Ten times in each suction pad, an M5 x 6 button-head screw (head 9.5 mm) clamps a soft lip between a steel plate and a plastic sole, and this part receives the screw and sets how far the lip is squeezed. Down from the plate's top face, the stack is 1.5 mm of steel with a 7.2 mm hole, 2.5 mm of squeezed silicone and 1.8 mm of acetal, both with 7.8 mm holes; the screw comes from below. Above the plate, a sloping roof leaves about 2 mm of height at 4.5 mm from the axis. Allow each about 40 N of the pad's 400 N proof load besides the screw's pull, and with two pads a foot the need is 8,000 a year.

The screw should tighten against metal, not against silicone, so the part is a threaded spacer as long as the stack: 5.8 mm below the plate's top. The screw then seats on its end while the head's rim, 0.85 mm wider all round than the acetal's hole, holds the sole up.

It is turned from 304 bar and welded to the stainless plate. The 7 mm shank fits the 7.2 mm hole closely and leaves 0.4 mm all round in the acetal, which moves with temperature. A 9 mm head lies on the plate, so the pull goes into the plate and not only into the weld. At 1 mm high it stays under the roof.

The M5 thread runs right through. The lower end is counterbored 5.3 mm wide and 1.6 mm deep, because the screw's thread runs out just under its head and would jam before seating. That leaves 4.4 mm of engaged thread.

The model, in build123d:

```python
"""Standoff. Tapped M5 through; its head is welded on the base plate (z = 0), and the pad screw seats on its counterbored end."""

from build123d import *

LIP_H = 15
FLOOR_Z = 11
RETAINER_T = 5
RECESS_DEPTH = 3.2
STANDOFF_D = 7
STANDOFF_HEAD = 9
STANDOFF_HEAD_H = 1
STANDOFF_RELIEF_D, STANDOFF_RELIEF_H = 5.3, 1.6  # takes the thread's run-out under the head of an ISO 7380 M5 screw
RETAINER_Z = FLOOR_Z - RETAINER_T
STANDOFF_LENGTH = LIP_H - RETAINER_Z - RECESS_DEPTH
ON_BASE = (Align.CENTER, Align.CENTER, Align.MIN)
STANDOFF_OUTSIDE = [(STANDOFF_D / 2 - 0.3, -STANDOFF_LENGTH), (STANDOFF_D / 2, 0.3 - STANDOFF_LENGTH), (STANDOFF_D / 2, 0), (STANDOFF_HEAD / 2, 0), (STANDOFF_HEAD / 2, STANDOFF_HEAD_H)]

with BuildPart() as standoff:
    with BuildSketch(Plane.XZ):
        Polygon((2.5, -STANDOFF_LENGTH), *STANDOFF_OUTSIDE, (2.5, STANDOFF_HEAD_H), align=None)
    revolve(axis=Axis.Z)
    with Locations((0, 0, -STANDOFF_LENGTH)):
        Cylinder(STANDOFF_RELIEF_D / 2, STANDOFF_RELIEF_H, align=ON_BASE, mode=Mode.SUBTRACT)

result = standoff.part
```
